The part closes the front of a robot's spring balancer. Three nested compression springs push against it from inside, and a 40 mm rod passes through its middle in a bush.

- Tube: 273 mm outside, 248 mm bore. Its front end face is the datum.
- Springs, outside and inside diameter, with the depth of each end inside the tube: 240/198 at 6 mm, 188/154 at 18 mm, 146/118 at 28 mm. They must stay concentric and not rub on each other.
- Bush: a shank 50.09 mm across and 40 mm long, pressed in from outside, with a 64 mm flange.
- Load: up to 23 kN outward from all springs together, varying with every arm movement.
- The joint to the tube is never opened.
- 40 a year.

Everything here is round and concentric, so the cap is turned from S355, which also welds well to the tube.

Inside, it steps down like a staircase. A 247.5 mm plug centres it in the tube and seats the outer spring 6 mm deep. Spigots of 196, 152 and 116 mm follow, 12, 10 and 8 mm high. Each is 2 mm smaller than the spring round it, and the end faces of the first two seat the next springs inward. So the three springs are held apart without separate rings. The corners have 2 mm chamfers that lead the springs on.

Outside, a 20 mm flange matches the tube's 273 mm and is welded to it all round: 23,000 N / (π x 273 mm) is only 27 N per mm of weld. The 50 mm bore runs through all 56 mm, so the bush's 40 mm shank is held along nearly its full length.

The part in build123d (millimetres):

```python
"""Balancer front cap."""

import math
from collections import namedtuple
from build123d import *

CAN_D = 273
CAN_WALL = 12.5
Spring = namedtuple("Spring", "outer wire active_coils free_length")
OUTER_SPRING, MIDDLE_SPRING, INNER_SPRING = Spring(240, 21, 8.5, 790), Spring(188, 17, 10, 695), Spring(146, 14, 11.5, 545)
SPIGOTS = {OUTER_SPRING: (0, 12), MIDDLE_SPRING: (12, 22), INNER_SPRING: (22, 30)}  # each spring's seat and the top of the spigot in it, at both ends
WAYS = {"+x": (1, 0, 0), "-x": (-1, 0, 0), "+y": (0, 1, 0), "-y": (0, -1, 0), "+z": (0, 0, 1), "-z": (0, 0, -1)}
CUT = Mode.SUBTRACT


def point(axis, level, spot):
    """A point at that level of the axis; spot gives its other two coordinates, in the order x, y, z."""
    rest = list(spot[:2])
    rest.insert("xyz".index(axis[-1]), level)
    return Vector(*rest)


def at(origin, z="+z", x=None):
    """A place whose Z and X axes point the named ways."""
    return Location(Plane(origin, x_dir=WAYS[x or ("+y" if z[1] == "x" else "+x")], z_dir=WAYS[z]))


def polar(r, degrees, centre=(0, 0)):
    return centre[0] + r * math.cos(math.radians(degrees)), centre[1] + r * math.sin(math.radians(degrees))


def hull(axis, level, circles, grow=0):
    """The outline of a band laid round circles (u, v, r), which are given anticlockwise."""
    if len(circles) == 1:
        return Wire.make_circle(circles[0][2] + grow, Plane(at(point(axis, level, circles[0]), "+" + axis[-1])))
    pairs = list(zip(circles, circles[1:] + circles[:1]))
    leave = [math.degrees(math.atan2(b[1] - a[1], b[0] - a[0]) - math.acos((a[2] - b[2]) / math.dist(a[:2], b[:2]))) for a, b in pairs]
    rim = lambda c, angle: point(axis, level, polar(c[2] + grow, angle, c))
    edges = []
    for k, (a, b) in enumerate(pairs):
        middle = leave[k - 1] + (leave[k] - leave[k - 1]) % 360 / 2
        edges += [Edge.make_three_point_arc(rim(a, leave[k - 1]), rim(a, middle), rim(a, leave[k])), Edge.make_line(rim(a, leave[k]), rim(b, leave[k]))]
    return Wire(edges)


def machine(features):
    """Cuts the features out of the part that is being built."""
    for f in features:
        if f.kind == "rebate":
            with Locations(*f.places):
                Box(f.more, f.d, f.above, align=(Align.CENTER, Align.MIN, Align.MIN), mode=CUT)
            continue
        if f.kind == "slot":
            with BuildSketch(*f.places) as slots:
                SlotCenterToCenter(f.more, f.d)
            extrude(slots.sketch, -f.depth, mode=CUT)
            continue
        if f.kind == "face":
            way, level, circles = f.more
            add(Solid.extrude(Face(hull(way, level, circles)), Vector(WAYS[way]) * f.above), mode=CUT)
            continue
        tip = 0 if f.kind in ("bore", "spot") else 0.3 * f.d
        half = Wire.make_polygon([(0, 0, f.above), (f.d / 2, 0, f.above), (f.d / 2, 0, -f.depth), (0, 0, -f.depth - tip)])
        with Locations(*f.places):
            add(Solid.revolve(Face(half), 360, Axis.Z), mode=CUT)


def stepped(outside, inside=(), start=0, edge=0.8):
    """The outer and inner line (r, z) of a turned piece, from steps (diameter, up to z), with a lead-in at each outer corner."""
    def line(steps, out):
        spots, z = [], start
        for k, (d, to) in enumerate(steps):
            r = d / 2
            proud = lambda other: not 0 <= other < len(steps) or out * (d - steps[other][0]) > 3 * edge
            spots += [(r - out * edge, z), (r, z + edge)] if edge and proud(k - 1) else [(r, z)]
            spots += [(r, to - edge), (r - out * edge, to)] if edge and proud(k + 1) else [(r, to)]
            z = to
        return spots
    return line(outside, 1), line(inside, -1)


CAN_BORE = CAN_D - 2 * CAN_WALL
SPIGOT_STEPS = [(spring.outer - 2 * spring.wire - 2, *heights) for spring, heights in SPIGOTS.items()]
CAP_PLUG = 6
FRONT_CAP = stepped([(d, -CAP_PLUG - seat) for d, seat, _ in SPIGOT_STEPS[::-1]] + [(CAN_BORE - 0.5, 0), (CAN_D, 20)], [(50, 20)], start=-CAP_PLUG - SPIGOT_STEPS[-1][2], edge=2)
profile = FRONT_CAP
features = ()

outer, inner = profile
with BuildPart() as piece:
    with BuildSketch(Plane.XZ):
        Polygon(*outer, *(inner[::-1] or [(0, outer[-1][1]), (0, outer[0][1])]), align=None)
    revolve(axis=Axis.Z)
    machine(features)

result = piece.part
```
